An ultrasonic transducer, 10 mm in diameter and 12 mm long, has to look out level through a sloping plastic panel on a mobile robot. The panel is 3 mm thick and leans back 35° from the vertical, with a 17 mm hole bored level through it. The part holds the transducer in that hole, keeps its ringing out of the panel, and leaves the beam free within 15° of its axis. It goes in from outside by hand and must stay there when the robot shakes. Nothing may stand more than 2 mm proud of the panel. Each robot has six, so 12,000 a year are needed. Two sit where the panel is almost flat from side to side, and four at the robot's corners, where it is rounded in plan to a radius of 66 mm at the hole's middle.

Soft rubber can isolate, grip and snap in at once, so the seat is one compression moulding in EPDM without any fastener.

The bore is 9.6 mm for the 10 mm transducer, and the neck 17.4 mm for the 17 mm hole, so both are squeezed by 0.2 mm a side. Measured level, the leaning panel is 3.7 mm thick. The neck is 4.4 mm long between a thin sloping rim outside and a barb inside, which springs out behind the wall. The extra 0.7 mm is for the rounded corners, where the wall's back lies that much deeper at the barb's sides. The flat rim stands off the panel there by 0.7 mm at its sides, so its 1 mm comes to 1.7 mm proud, within the 2 mm allowed.

The transducer's face sits 4 mm behind the panel's surface on the axis. The panel falls back 3.5 mm at the transducer's upper edge, so the face still lies just inside. From there the opening widens as a horn of 15° half angle. The mould parts along the axis, and a core pin forms bore and horn.

The part in FreeCAD (millimetres):

```python
"""Sonar seat."""

import math
import FreeCAD as App
import Part
from FreeCAD import Vector

BEVEL_Z, BEVEL_START, BEVEL_END = 181, 3.5, 26
DECK_Z = 213
SONAR_HOLE = 17
SONAR_D, SONAR_L, SEAT_SINK, SEAT_HORN, PORT_REACH = 10, 13, 3, 15, 11  # the front transducers lie level, behind a horn of this half angle


def tan(degrees):
    return math.tan(math.radians(degrees))


BEVEL_SLOPE = (BEVEL_END - BEVEL_START) / (DECK_Z - BEVEL_Z)
SQUEEZE = 0.2  # by which rubber stands over its seat, a side
SEAT_TAIL, SEAT_BARB = -SONAR_L - SEAT_SINK, -4.4


def seat_bore():
    """The grip for the transducer, and the horn in front of it."""
    r, mouth = SONAR_D / 2 - SQUEEZE, -SEAT_SINK - 1
    grip = Part.makeCylinder(r, mouth - SEAT_TAIL, Vector(0, 0, SEAT_TAIL))
    horn = Part.makeCone(r, r + (PORT_REACH - mouth) * tan(SEAT_HORN), PORT_REACH - mouth, Vector(0, 0, mouth))
    return grip.fuse(horn)


def slanted(r, z):
    """An ellipse parallel to the bevel, which is a circle of radius r when seen along z."""
    ellipse = Part.Ellipse(Vector(r, 0, z - r * BEVEL_SLOPE), Vector(0, r, z), Vector(0, 0, z))
    return Part.Wire(ellipse.toShape())


def make_sonar_seat():
    """It holds a transducer level in the sloping bevel: z is the beam's axis, and x points up. Its rim lies on the bevel, and a barb springs out behind the wall."""
    neck = SONAR_HOLE / 2 + SQUEEZE
    tail = Part.Wire(Part.makeCircle(SONAR_D / 2 + 2, Vector(0, 0, SEAT_TAIL)))
    barb, wall, rim = [
        Part.makeLoft([low, high], True, True)
        for low, high in ((tail, slanted(neck + 0.6, SEAT_BARB)), (slanted(neck, SEAT_BARB), slanted(neck, 0)), (slanted(neck + 0.9, 0), slanted(neck + 0.6, 1)))
    ]
    seat = barb.fuse(wall).fuse(rim).removeSplitter()
    return seat.cut(seat_bore()).removeSplitter()


result = make_sonar_seat()
Part.show(result)
```
